- Pinion half of the fastest compound gear in a servo; it also carries that gear on its pin.
- Datum: underside of its steel wheel, z = 0. The wheel is 1.2 mm thick with a 3.0 mm bore.
- Fixed pin: hardened and ground, 2.0 mm.
- It drives a brass wheel of 48 teeth, module 0.3, 20 degrees, shift −0.4, at z 1.55 to 3.05, on an axis 9 mm away. Backlash 0.04 mm.
- Room along the pin: from a bush at z −0.05 to the next gear at z 3.45.
- 0.039 N m at stall, 3,800 rpm running free, reversing; greased once for life.
- 10,000 a year.

At 3,800 rpm the bore slides on the pin at 0.4 m/s with only its first grease. I make the whole pinion of phosphor bronze, so it is its own bearing and needs no liner. The tooth force, 0.039 / 0.0018 = 22 N, is small enough for bronze.

The centres call for 12 teeth. A shift of +0.4 matches the wheel and brings the root to 3.09 mm, leaving 0.53 mm of wall over the bore.

A spigot of 3.025 mm presses into the wheel, whose face stops against the ends of the teeth. It is held to 0.005 mm either way, because the grip depends on 0.025 mm of interference.

Pressing squeezes the spigot inward. Its bore is therefore opened to 2.1 mm, and only the 2.2 mm under the teeth runs on the pin, at 2.03 mm. The overall length of 3.4 mm leaves 0.1 mm of end play.

CAD program (build123d, mm):

```python
"""First pinion. The fastest gear's bearing, and so of bronze."""

import math
from build123d import *

MESH_2 = (0.3, 12, 48, 0.4, 0.04)
PRESSURE_ANGLE, EDGE = 20, 0.1
GEAR_BORE = 2.03
PRESS = 0.025  # interference of the spigot in its wheel
BRONZE_EASED_BORE = 2.1
FIRST_FACE = 1.2
FIRST_SEAT = 3
FIRST_H = 3.4
UP = (Align.CENTER, Align.CENTER, Align.MIN)


def polar(radius, degrees):
    return radius * math.cos(math.radians(degrees)), radius * math.sin(math.radians(degrees))


def pinion(mesh):
    """Module, teeth and shift of a mesh's pinion, and its half of the backlash."""
    return mesh[0], mesh[1], mesh[3], mesh[4] / 2


def tip_d(module, teeth, shift, thinning=0.0):
    return module * (teeth + 2 + 2 * shift)


def toothed(module, teeth, shift, thinning):
    """Involute spur outline with a tooth on +x."""
    alpha = math.radians(PRESSURE_ANGLE)
    base, root = module * teeth / 2 * math.cos(alpha), module * (teeth / 2 - 1.25 + shift)
    tip, foot = tip_d(module, teeth, shift) / 2, max(base, root)

    def half(radius):
        roll = math.acos(min(base / radius, 1))
        at_pitch = (math.pi / 2 + 2 * shift * math.tan(alpha) - thinning / module) / teeth
        return math.degrees(at_pitch + math.tan(alpha) - alpha - math.tan(roll) + roll)

    flank = [foot + (tip - foot) * (k / 4) ** 1.5 for k in range(5)]
    if foot - root < 0.02:
        flank[0] = root
    with BuildLine() as tooth:
        for side in (-1, 1):
            Spline([polar(r, side * half(r)) for r in flank])
            if flank[0] > root:
                Line(polar(root, side * half(root)), polar(foot, side * half(foot)))
        ThreePointArc(polar(tip, -half(tip)), (tip, 0), polar(tip, half(tip)))
        ThreePointArc(polar(root, half(root)), polar(root, 180 / teeth), polar(root, 360 / teeth - half(root)))
    with BuildSketch() as outline:
        make_face([edge.rotate(Axis.Z, 360 * k / teeth) for k in range(teeth) for edge in tooth.edges()])
    return outline.sketch


def turned(points):
    """Half section (radius, z) of a round piece, to be revolved about z."""
    with BuildSketch(Plane.XZ) as section:
        Polygon(*points, align=None)
    return section.sketch


def bore_section(d, z0, z1, edge=EDGE):
    """Half section of a through bore with both mouths chamfered."""
    r = d / 2
    return turned([(0, z0), (r + edge, z0), (r, z0 + edge), (r, z1 - edge), (r + edge, z1), (0, z1)])


mesh = MESH_2
spigot_d = FIRST_SEAT + PRESS
spigot = FIRST_FACE
height = FIRST_H
eased_bore = BRONZE_EASED_BORE

r = spigot_d / 2
with BuildPart() as gear:
    revolve(turned([(0, 0), (r - EDGE, 0), (r, 2 * EDGE), (r, spigot), (0, spigot)]), Axis.Z)
    with BuildSketch(Plane.XY.offset(spigot)):
        add(toothed(*pinion(mesh)))
    extrude(amount=height - spigot)
    revolve(bore_section(GEAR_BORE, 0, height), Axis.Z, mode=Mode.SUBTRACT)
    Cylinder(eased_bore / 2, spigot, align=UP, mode=Mode.SUBTRACT)

result = gear.part
```
